Glue leaves a dispensing valve through this part, which holds the needle and covers the valve's seat.

Datum: the valve body's underside, on its axis, measured downward.

- Body: 30 mm square, with four M3 threads, 10 mm deep, at ±11 mm in both directions.
- Seat: a plastic ring, 14 mm across with an 8 mm mouth, which stands 1.15 mm out of the body. This part must clamp it there.
- Stem head: 9.5 mm across, reaching 4 mm down when shut and 4.6 mm when open. Glue flows round it.
- Needle: M6 thread 5 mm long on the axis, with a sealing ring.
- Glue at up to 7 bar; hold as little of it as possible.
- Taken apart often and cleaned with solvents and scrapers.
- 120 a year.

Scrapers and solvents would soon spoil a coating, so the cap is milled from solid stainless steel 303 and passivated. It is 30 mm square, to match the body, and 12 mm high.

Its top has two steps. The first, 18.8 mm wide and 1.10 mm deep, within 0.02 mm, is 0.05 mm shallower than the seat stands out, so its floor squeezes the ring by that much when the screws close the joint. A step of 1.15 mm would only touch the ring. That is no clamp: the squeeze would be 0, and a step cut slightly too deep would leave the ring loose. The same step holds an O-ring of 15 x 1.5 mm round the seat, and squeezes it by 27%, which suits a joint that doesn't move.

The second step is the glue chamber, 11.5 mm across and 6 mm deep. It leaves 1 mm round the stem's head and 1.4 mm below it when open. That is room for the flow, with little glue left standing.

The M6 thread enters from below and breaks into the chamber, so the 5 mm needle thread ends 1 mm short of it. At 7 bar the first step's area gives 0.7 x π/4 x 18.8² = 194 N, or 49 N for each screw.

The model, in build123d:

```python
"""Outlet cap. Z = 0 is the valve body's underside and Z points up, so the cap lies at negative Z."""

import math
from collections import namedtuple
from build123d import *

CORD, GLAND = 1.5, 1.15  # O-ring cord, and the usual depth of its recess, which is also how far the seat stands out
SEAT_SQUEEZE = 0.05  # the first step is so much shallower, to clamp the seat; its depth is held within 0.02
BACK_STOCK = 1.5
VALVE_SIZE = 30
VALVE_SCREWS = 11
OUTLET_H = 12
STEM_HEAD_D = 9.5
G_EIGHTH, C_MOUNT = 9.73, 25.4  # pipe thread G1/8; lens thread 1-32 UN


def hull(circles, inset=0.0):
    """The outline that a band takes round circles (x, y, radius), listed anticlockwise."""
    runs = []
    for (x0, y0, r0), (x1, y1, r1) in zip(circles, [*circles[1:], circles[0]]):
        out = math.atan2(y1 - y0, x1 - x0) - math.acos((r0 - r1) / math.hypot(x1 - x0, y1 - y0))
        runs.append(out)
    edges = []
    for k, (x, y, r) in enumerate(circles):
        come, go, (nx, ny, nr) = runs[k - 1], runs[k], circles[(k + 1) % len(circles)]
        on = lambda a, x=x, y=y, r=r: Vector(x + (r - inset) * math.cos(a), y + (r - inset) * math.sin(a))
        edges += [Edge.make_three_point_arc(on(come), on(come + (go - come) % math.tau / 2), on(go)), Edge.make_line(on(go), on(go, nx, ny, nr))]
    return Wire(edges)


def corners(x0, x1, y0, y1, r):
    """The circles in the corners of a rounded rectangle."""
    return [(x1 - r, y1 - r, r), (x0 + r, y1 - r, r), (x0 + r, y0 + r, r), (x1 - r, y0 + r, r)]


def turned(profile, at=Location()):
    """A solid of revolution about Z through points (diameter, z)."""
    return Solid.revolve(Face(Wire.make_polygon([(d / 2, 0, z) for d, z in profile])), 360, Axis.Z).moved(at)


def on(side, level, at=(0, 0)):
    """A frame on the face that looks toward side ("-Y"), at that coordinate; at: the other two coordinates."""
    k = "XYZ".index(side[1])
    origin, out = [*at[:k], level, *at[k:]], [0, 0, 0]
    out[k] = 1 if side[0] == "+" else -1
    return Plane(origin, (0, 1, 0) if k == 0 else (1, 0, 0), out).location


def grid(x, y, at=(0, 0)):
    """The corners of a rectangle, x and y from its middle."""
    return [(at[0] + i * x, at[1] + j * y) for i in (-1, 1) for j in (-1, 1)]


def rod(d, z0, z1, at=Location()):
    return Solid.make_cylinder(d / 2, z1 - z0, Plane.XY.offset(z0)).moved(at)


def prism(circles, z0, z1, at=Location()):
    return Solid.extrude(Face(hull(circles)), (0, 0, z1 - z0)).moved(at * Pos(0, 0, z0))


def block(x0, x1, y0, y1, z0, z1):
    return Solid.make_box(x1 - x0, y1 - y0, z1 - z0, Plane((x0, y0, z0)))


PITCH = {3: 0.5, 4: 0.7, 5: 0.8, 6: 1, 8: 1.25, G_EIGHTH: 0.907, 10: 1.5, 12: 1, 16: 2, 17: 1, 20: 1.5, 22: 1.5, C_MOUNT: 0.794}
CLEARANCE = {3: 3.4, 4: 4.5, 5: 5.5, 6: 6.6, 8: 9, 10: 11}
TAP_DRILL = {3: 2.5, 4: 3.3, 5: 4.2, 6: 5, 8: 6.8, G_EIGHTH: 8.8, 10: 8.5, 16: 14}
POINT = math.tan(math.radians(20)) / 2  # of a 140 degree drill, for each mm of diameter
CENTRE = [(0, 0)]
LEAD = 0.5
Facing = namedtuple("Facing", "at")
Seat = namedtuple("Seat", "at d depth above fit", defaults=(0, False))  # above: how far the metal rises over the frame
Pocket = namedtuple("Pocket", "at outline depth above", defaults=(0,))
Holes = namedtuple("Holes", "at points d depth above", defaults=(0,))
Tapped = namedtuple("Tapped", "at points d depth above", defaults=(0,))
Reamed = namedtuple("Reamed", "at points d depth above beyond", defaults=(0, 0.6))  # beyond: how much deeper the drill goes
BackFace = namedtuple("BackFace", "at d depth bore")  # the far side of a wall of that depth, faced through its bore
FaceGroove = namedtuple("FaceGroove", "at bore d depth")
DowelSlot = namedtuple("DowelSlot", "at width depth")  # along the frame's X
SLOT_RUN = 1  # between the centres of its round ends


def slot_outline(cut):
    return [(x, 0, cut.width / 2) for x in (SLOT_RUN / 2, -SLOT_RUN / 2)]


def drilled_depth(cut):
    """How deep the drill's full diameter goes."""
    return cut.depth + (2 * PITCH[cut.d] if isinstance(cut, Tapped) else cut.beyond if isinstance(cut, Reamed) else 0)


def drill_size(cut):
    return TAP_DRILL[cut.d] if isinstance(cut, Tapped) else round(cut.d - 0.2, 1) if isinstance(cut, Reamed) else cut.d


def cutters(cut):
    """What a feature takes away."""
    if isinstance(cut, Facing):
        return [block(-400, 400, -400, 400, 0, 20).moved(cut.at)]
    if isinstance(cut, Pocket):
        return [prism(cut.outline, -cut.depth, cut.above + 0.01, cut.at)]
    if isinstance(cut, DowelSlot):
        return [prism(slot_outline(cut), -cut.depth, 0.01, cut.at)]
    if isinstance(cut, BackFace):
        return [rod(cut.d, -cut.depth - 2 * BACK_STOCK, -cut.depth, cut.at)]
    if isinstance(cut, FaceGroove):
        return [turned([(cut.bore, 0), (cut.bore, -cut.depth), (cut.d, -cut.depth), (cut.d, 0)], cut.at)]
    if isinstance(cut, Seat):
        mouth = [(cut.d, -LEAD), (cut.d + 2 * LEAD, 0), (0, 0)] if cut.fit and not cut.above else [(cut.d, cut.above), (0, cut.above)]
        return [turned([(0, -cut.depth), (cut.d, -cut.depth), *mouth], cut.at)]
    core, deep = drill_size(cut), drilled_depth(cut)
    step = [(core, -cut.depth), (cut.d, -cut.depth)] if core != cut.d else []
    hole = turned(dict.fromkeys([(0, -deep - POINT * core), (core, -deep), *step, (cut.d, cut.above), (0, cut.above)]))
    return [hole.moved(cut.at * Pos(p)) for p in cut.points]


def machine(cuts):
    """Cuts the features into the part that is being built: faces first, then seats and pockets, then holes."""
    for kinds in ((Facing,), (Seat, Pocket, DowelSlot, BackFace, FaceGroove), (Holes, Tapped, Reamed)):
        if tools := [tool for cut in cuts if isinstance(cut, kinds) for tool in cutters(cut)]:
            add(tools, mode=Mode.SUBTRACT)


def recess_for(o_ring):
    return o_ring + 2 * CORD + 0.8


Billet = namedtuple("Billet", "outline bottom top cuts")


def square(size, r=3):
    return corners(-size / 2, size / 2, -size / 2, size / 2, r)


CORNERS = grid(VALVE_SCREWS, VALVE_SCREWS)
OUTLET_BILLET = Billet(square(VALVE_SIZE), -OUTLET_H, 0, [
    Seat(Location(), recess_for(15), GLAND - SEAT_SQUEEZE), Seat(Location(), STEM_HEAD_D + 2, 6), Holes(Location(), CORNERS, CLEARANCE[3], OUTLET_H + 1), Tapped(on("-Z", -OUTLET_H), CENTRE, 6, 8.5)])
billet = OUTLET_BILLET

with BuildPart() as part:
    add(prism(billet.outline, billet.bottom, billet.top))
    machine(billet.cuts)

result = part.part
```
